Fourteen clear tank sockets hang through the deck of a drinks machine, and we want to light them from below. Please design what carries the lights, 100 a year.

Two self-adhesive LED strips, each 1,100 × 10 × 2 mm and 5.3 W, shine straight up under the two rows of sockets. With x from the machine's middle and y rearward from the front panel, the rows lie at y = 32 and y = 62. Four hangers come down from the deck at x = ±112.5 and ±487.5, y = 47. Their flat lower ends, Ø4.2 and tapped M3, are z = 0.

The sockets end at z = +10. Below, other parts start at z = −8, and screwdrivers pass there. You have x ±580 and y 10 to 85. The space is dry, with little moving air, and the strips last longer if they stay cool.

The strips need a long flat face that also takes their heat, so the tray is 1.5 mm aluminium 5052, laser-cut and bent to a channel. It stays bare.

Its floor lies against 0.5 mm washers under the hangers, at z = −0.5, and is 1,130 mm long, 15 mm more than each strip at both ends. It spans y = 18 to 76, so both strips lie flat between the bends.

Both long edges turn up, not down. That stiffens the 375 mm spans between hangers and leaves the space below free for screwdrivers. The flanges are 10 mm high over the outside and end at z = 8, 2 mm under the sockets. The strips' tops stay 8.5 mm below them, which spreads the light a little.

Four Ø4 holes take M3 screws from below. The extra width lets the tray find hangers that are spread over almost a metre.

But the hangers are only Ø4.2, so straight on the tray they would bear on a ring 0.1 mm wide round each hole, and a tightened screw would crush it. An M3 washer, 7 mm outside and 0.5 mm thick, therefore goes between each hanger and the tray. It bears on a ring 1.5 mm wide.

The model, in OpenSCAD:

```openscad
// Light tray. Hangs under the tank sockets and carries their two LED strips

$fn = 96;

WIDE_3 = 4;  // wide clearance hole for M3
WASHER_THICKNESS = 0.5;  // one lies between each hanger and the tray
SHEET = 1.5;
SHORT_FLANGE = 10;
LIGHT_TRAY_HALF = 565;
LIGHT_TRAY_Y = [18, 76];
LIGHT_TRAY_POSTS = [for (x = [-487.5, -112.5, 112.5, 487.5]) [x, 47]];
eps = 0.01;

// A trough's filled section up to top, its lower corners rounded by r about the bend centres.
module trough(r, top) {
    ys = [LIGHT_TRAY_Y[0] + 2 * SHEET, LIGHT_TRAY_Y[1] - 2 * SHEET];
    hull() {
        for (y = ys)
            translate([y, SHEET]) circle(r);
        translate([ys[0] - r, SHEET])
            square([ys[1] - ys[0] + 2 * r, top - SHEET]);
    }
}

// The sheet with a square bend of inside radius SHEET along each side.
module section() {
    top = SHORT_FLANGE - SHEET;
    difference() {
        trough(2 * SHEET, top);
        trough(SHEET, top + eps);
    }
}

module tray() {
    difference() {
        rotate([90, 0, 90])
            linear_extrude(2 * LIGHT_TRAY_HALF, center = true)
                section();
        for (p = LIGHT_TRAY_POSTS)
            translate([p[0], p[1], -SHEET - eps])
                cylinder(d = WIDE_3, h = SHEET + 2 * eps);
    }
}

translate([0, 0, -WASHER_THICKNESS])  // the hangers end at z = 0, and the washers lie between
    tray();
```
